A lift's worm gearmotor hangs on one side of a welded pedestal that also carries the mast. This part holds the gearmotor and is one leg of that pedestal. 120 are needed a year.

All sizes are from the output shaft's axis:
- The floor plate's top is 149 mm below, the mast seat's underside 81 mm above, and a cross web's rear face 95 mm ahead. All three are steel and get welded to this part.
- The reducer's face has a 70 mm spigot, 2.5 mm high, and four M8 threads, 14 mm deep, on an 85 mm circle at 45°. Screws come from the far side.
- The motor flange, 120 mm across and centred 50 mm below the axis, crosses this part's plane from 70 mm behind the axis rearward.
- Loads: 16 kg of gearmotor, and 150 N m about the axis when the brake holds.
- Indoors, in powder dust.

The part has to join three welded neighbours and give the reducer a flat face, so a single plate does it: S235, which welds readily, laser cut and drilled, 10 mm thick. An angle bracket would add bends and no use.

Its height is the full 230 mm between floor plate and mast seat, so it stands under the seat as a leg. The front edge meets the web at 95 mm. The rear edge stops 63 mm behind the axis, which leaves 7 mm to the motor flange; a plate that reached further than that would run into it.

The bore is 70.3 mm, so the spigot centres the reducer and the screws need not. Four 9 mm holes take M8 screws. At 150 N m each carries 150 / (4 x 0.0425) = 882 N, which on 8 x 10 mm of plate is 11 MPa. An M8 x 20 screw leaves 10 mm in the reducer's thread.

The model, in build123d:

```python
"""Reducer cheek."""

from build123d import *

CLEAR = {3: 3.4, 4: 4.5, 5: 5.5, 6: 6.6, 8: 9, 10: 11, 12: 13.5, 16: 17.5}
BASE_TOP = 270
PLATE_T = 10
FLOOR_LOW = 18
SEAT_T = 12
SEAT_FRONT = 330
REDUCER_CHEEK_REAR = 162
FLOOR_TOP, SEAT_LOW = FLOOR_LOW + PLATE_T, BASE_TOP - SEAT_T
DRIVE_Y = 225
DRIVE_Z = 177
REDUCER_SPIGOT = 70
REDUCER_PCD = 85


def polygon(*points):
    area = sum(a[0] * b[1] - b[0] * a[1] for a, b in zip(points, [*points[1:], points[0]]))
    return Sketch([Face(Wire.make_polygon([Vector(*p) for p in (points if area > 0 else points[::-1])]))])


def cheek_outline(rear):
    """A cheek of the pedestal, about the drive shaft's axis."""
    front, low, top = SEAT_FRONT - PLATE_T - DRIVE_Y, FLOOR_TOP - DRIVE_Z, SEAT_LOW - DRIVE_Z
    return polygon((rear - DRIVE_Y, low), (front, low), (front, top), (rear - DRIVE_Y, top))


with BuildPart() as cheek:
    with BuildSketch(Plane.YZ):
        add(cheek_outline(REDUCER_CHEEK_REAR))
        Circle(REDUCER_SPIGOT / 2 + 0.15, mode=Mode.SUBTRACT)  # takes the spigot of the size 50 reducer
        with PolarLocations(REDUCER_PCD / 2, 4, 45):
            Circle(CLEAR[8] / 2, mode=Mode.SUBTRACT)
    extrude(amount=PLATE_T)

result = cheek.part
```
